Design the shell round a sealed robot joint's motor. It must lead the motor's heat away. Measure rearward from its front face, which meets a bearing plate, and angles anticlockwise as seen from behind.

- Plate: spigot 84.96 mm across, 3 mm long; twelve M5 screws on a 100 mm circle from 0°, reaching in 10 mm; a 3 mm pin at 15° on it, reaching in 4.3 mm.
- Stator: 85 mm across, iron from 11.5 to 45.5 mm, coil end to 52.5 mm.
- Rear bearing: 37 × 7 mm, starting at 54 mm, free to slide, with a 1 mm spring washer behind.
- Brake: seated at 59 mm, with a 43.04 mm centring bore 6 mm deep. Three M3 studs on a 74 mm circle, from 60°, reach in 5 mm.
- Heat sink: two M3 screws 10 mm apart, 36 mm out at 155°.
- Motor wires leave 34.5 mm out at 78°.

It passes a 113 mm bore; behind 20 mm, stay within 99 mm. Peak torque 5.2 N m.

Heat and alignment decide this part. Aluminium 6061-T6, turned from a slug, carries heat well from a stator bonded straight into its 85 mm bore. A 1.5 mm step at 45.5 mm stops the iron in the right place.

The front is 112 mm across for 18 mm, enough for M5 threads 11.5 mm deep. Behind that the wall drops to 6 mm, 97 mm outside, and keeps within the 99 mm allowed.

The floor is 5 mm thick. The M3 studs use all of it and still end 1.5 mm short of the coil. In its middle a hub 43 mm across rises 4.5 mm. Inside, it holds the bearing in a 37.02 mm seat, so the spring washer can push it along; outside, it centres the brake. One hub thus keeps brake and bearing in line. A 7 mm hole lets the three wires out, with room for a soft bush.

The part in build123d (millimetres):

```python
"""Large motor case. Its front face lies at z = 63.5, and z runs rearward."""

import math
from types import SimpleNamespace as Sizes
from build123d import *

SEAM_GAP = 0.5  # between a housing and the link that its joint turns
FLOAT = 0.02  # on diameter: the play of the rear bearing in its seat
SLIP = 0.1
KEY_PIN = 3
BAND_LAND = 0.75
PITCH = {3: 0.5, 4: 0.7, 5: 0.8, 6: 1, 8: 1.25}
TAP_DRILL = {3: 2.5, 4: 3.3, 5: 4.2, 6: 5, 8: 6.8}
OUTER_RING_Z = -1.5
CAP_SPIGOT = 7
NOSE = 0.9
LEDGE_GAP = 0.6
SNAP_GROOVE = 1.1
SNAP_LAND = 1.4
CASE_WALL, CASE_FLOOR, CASE_LIP, COIL_GAP = 6, 4, 1.5, 1.5
TAPPED_FLOOR = 5  # of a motor case whose posts and heat sink are screwed on over the coil's end
POST_SCREW = 3
POST_THREAD = 8
POST_START = 60
BOARD_T, READ_GAP = 1.6, 0.4
READ_HEAD_H = 2.6
MOTOR_EXIT_ANGLE = 78
WAVE_H = 1
BUSH_T = 0.6
ARM_SET = Sizes(
    name="Arm", tube_d=19.05, tube_bore=16, shaft_bore=20.5, shaft_end=24.5, flat=0.6, rotor_seat=28, collar=32, seal_d=40, seal_w=4,
    bearing="6805", bearing_bore=25, bearing_d=37, bearing_w=7, inner_ring_d=28.8, outer_ring_bore=32.7, lip_bore=33.5, wave_bore=30.5, hub_d=43,
    brake_d=62, brake_h=16, brake_flange_t=3, brake_hub=31, post_r=37, post_h=25,
    ring_h=8, motor_ring_d=50, motor_ring_bore=23, output_ring_d=35, output_ring_bore=17.6, board_d=84, board_bore=20, board_flat=34,
    lead_r=35.5, brake_plug_r=35.5, lead_hole=7, lead_d=2, bus_d=5, bus_at=(-4, 25), signal_at=(2, 35), bus_plug=(19, 9.6, 7.4, 6.9), motor_plug=(7.4, 18.6, 17, 15.9),
)
HEAT_SINK = Sizes(angle=155, w=18, reach=26, inner=31.5, outer=40.5, head=7, round=3.5, screw_x=36, screws=10, screw_l=25, seat=20.5, pocket=6, gap=0.8, pad=1)


def joint_size(**sizes):
    """A joint's sizes, and the stations along its axis that follow from them."""
    j = Sizes(**sizes)
    k = j.set
    j.r, j.rear_r = j.d / 2, j.rear_d / 2
    j.spigot_r = j.r - j.socket_wall
    j.nose_r, j.tube_collar = j.spigot_r - NOSE, j.roller_bore + 4
    j.rim_r, j.seal_r, j.cup_r = j.spigot_r - 3.5, j.spigot_r + 0.5, j.roller_d / 2 + 1.5
    j.ledge_r = j.roller_d / 2 + LEDGE_GAP
    j.seam_z = BAND_LAND + j.band_w / 2
    j.z_spigot = -SEAM_GAP - j.socket
    j.z_hub = j.z_spigot - j.hub
    j.z_roller = j.z_spigot + j.plate - 1
    j.z_flex = j.z_roller + j.roller_w
    j.z_pilot = j.z_flex + j.boss_t - 0.5
    j.z_mount = j.z_flex - 2
    j.z_ledge = j.z_mount + j.mount_t
    j.z_spline = j.z_flex + j.cup
    j.z_plate = j.z_spline + j.spline_w
    j.z_case = j.z_plate + j.plate_t
    j.z_stack_pin = (j.z_spline + j.z_case - j.stack_pin_l) / 2
    j.z_seal = j.z_plate + j.pilot_h + 0.5
    j.z_front_bearing = j.z_seal + k.seal_w + SNAP_LAND + SNAP_GROOVE
    j.z_stack = j.z_front_bearing + k.bearing_w + 2
    j.z_web = j.z_stack - j.coil - COIL_GAP
    j.z_stack_end = j.z_stack + j.stack
    j.z_floor = j.z_stack_end + j.coil + COIL_GAP
    j.z_brake = j.z_floor + j.floor
    j.z_board = j.z_brake + k.brake_flange_t + k.post_h
    j.z_rings = j.z_board - READ_HEAD_H - READ_GAP - k.ring_h
    j.z_output_ring = j.z_rings + k.ring_h / 2
    j.z_shaft, j.z_shaft_end = j.z_spline, j.z_output_ring - 1
    j.z_tube_end = j.z_board + BOARD_T + BUSH_T
    j.z_cap = j.neck + j.r + 4
    j.z_rear = j.z_cap + CAP_SPIGOT
    j.cap_h = j.neck + j.back - j.z_cap
    j.stack_thread = OUTER_RING_Z + j.stack_screw_l - j.z_case + 1.5
    return j


LARGE = joint_size(  # J1 and J2
    name="Large", set=ARM_SET, d=140, swell=3, rear_d=138, neck=92, branch=88, back=88, cap_round=6, cap_screws=4,
    socket=16, socket_wall=5, band_w=12.5, seam_screw=5, seam_screws=10,
    # inside
    plate=6, hub=3, output_screw=6, output_screw_l=18, output_screws=8, output_r=33,
    roller_bore=26, roller_split=78, roller_d=112, roller_w=25.5, roller=8,
    mount_t=6, ledge=10, mount_screw=4, mount_screw_l=16, mount_screws=12, mount_r=61,
    gear=32, spline_d=110, spline_w=14, pilot_d=90, pilot_h=3, pilot_cord=1, flex_d=82, cup=28, boss_d=53, boss_t=5,
    flex_screw=8, flex_screw_l=16, flex_screws=8, flex_r=20, pin=5, pin_l=10,
    stack_screw=5, stack_screw_l=75, stack_screws=12, stack_r=50, stack_pin_l=30, plate_t=7.5, case_flange=18,
    stator_d=85, stator_bore=56, stack=34, coil=7, floor=TAPPED_FLOOR,
)
UP = (Align.CENTER, Align.CENTER, Align.MIN)


def broken(profile):
    """The corners (r, z) of a profile; a third number chamfers that corner."""
    corners = []
    for before, here, after in zip(profile[-1:] + profile[:-1], profile, profile[1:] + profile[:1]):
        if len(here) == 2:
            corners.append(here)
            continue
        for other in (before, after):
            step = here[2] / math.dist(here[:2], other[:2])
            corners.append((here[0] + (other[0] - here[0]) * step, here[1] + (other[1] - here[1]) * step))
    return corners


def section(profile):
    """The half section of a round piece, to be revolved about z."""
    with BuildSketch(Plane.XZ) as sketch:
        with BuildLine():
            Polyline(*broken(profile), close=True)
        make_face()
    return sketch.sketch


def circle_of(count, r, z, facing=1, start=None):
    """Places on a bolt circle. The z of a place points out of its hole, the way a screw's head does."""
    start = 180 / count if start is None else start
    return [Rot(0, 0, start + 360 * n / count) * Pos(r, 0, z) * Rot(90 - 90 * facing, 0, 0) for n in range(count)]


def drill(places, d, depth):
    with Locations(*[place * Pos(0, 0, -depth) for place in places]):
        Cylinder(d / 2, depth + 0.05, align=UP, mode=Mode.SUBTRACT)


def drill_depth(size, thread):
    return thread + 3 * PITCH[size]


def tap(places, size, thread):
    """Tapped holes: the M5 ones are blind, the M3 ones go through the floor."""
    drill(places, TAP_DRILL[size], drill_depth(size, thread))
    drill(places, size, thread)


def stack_holes(j, z):
    return circle_of(j.stack_screws, j.stack_r, z, -1, 0)


def stack_pin(j, z, facing=-1):
    """The pin halfway between the first two screws; it clocks the case to the bearing plate."""
    return circle_of(j.stack_screws, j.stack_r, z, facing)[0]


def post_holes(k, z):
    return circle_of(3, k.post_r, z, 1, POST_START)


def lead_hole(k, z):
    return Rot(0, 0, MOTOR_EXIT_ANGLE) * Pos(k.lead_r - 1, 0, z)


def sink_holes(z):
    return [Pos(HEAT_SINK.screw_x, side * HEAT_SINK.screws / 2, z) for side in (-1, 1)]


def sink_place(j):
    return Pos(0, 0, j.z_brake) * Rot(0, 0, HEAT_SINK.angle)


def case_rear_holes(j):
    """For the posts whose studs hold the brake, and for the heat sink."""
    return post_holes(j.set, j.z_brake) + ([sink_place(j) * hole for hole in sink_holes(0)] if j.set is ARM_SET else [])


def bearing_seat(k):
    """The rear bearing slides in it, against a wave washer."""
    return (k.bearing_d + FLOAT) / 2


def motor_case_profile(j):
    k = j.set
    bore, wall, step, seat = j.stator_d / 2, j.stator_d / 2 + CASE_WALL, j.z_case + j.case_flange, j.z_floor + k.bearing_w + WAVE_H
    return [(bore, j.z_case, 0.5), (j.roller_d / 2, j.z_case, 0.3), (j.roller_d / 2, step, 0.5), (wall, step), (wall, j.z_brake, 0.5),
            (k.hub_d / 2, j.z_brake), (k.hub_d / 2, seat + CASE_LIP, 0.5), (k.lip_bore / 2, seat + CASE_LIP, 0.3), (k.lip_bore / 2, seat),
            (bearing_seat(k), seat), (bearing_seat(k), j.z_floor, 0.5), (bore - 1.5, j.z_floor), (bore - 1.5, j.z_stack_end), (bore, j.z_stack_end)]


LEAD_DEPTH = CASE_FLOOR + COIL_GAP + 3
j = LARGE

with BuildPart() as case:
    revolve(section(motor_case_profile(j)), Axis.Z)
    tap(stack_holes(j, j.z_case), j.stack_screw, j.stack_thread)
    drill([stack_pin(j, j.z_case)], KEY_PIN + SLIP, j.z_stack_pin + j.stack_pin_l + 0.5 - j.z_case)
    tap(case_rear_holes(j), POST_SCREW, POST_THREAD - 1)
    drill([lead_hole(j.set, j.z_brake)], j.set.lead_hole, LEAD_DEPTH)

result = case.part
```
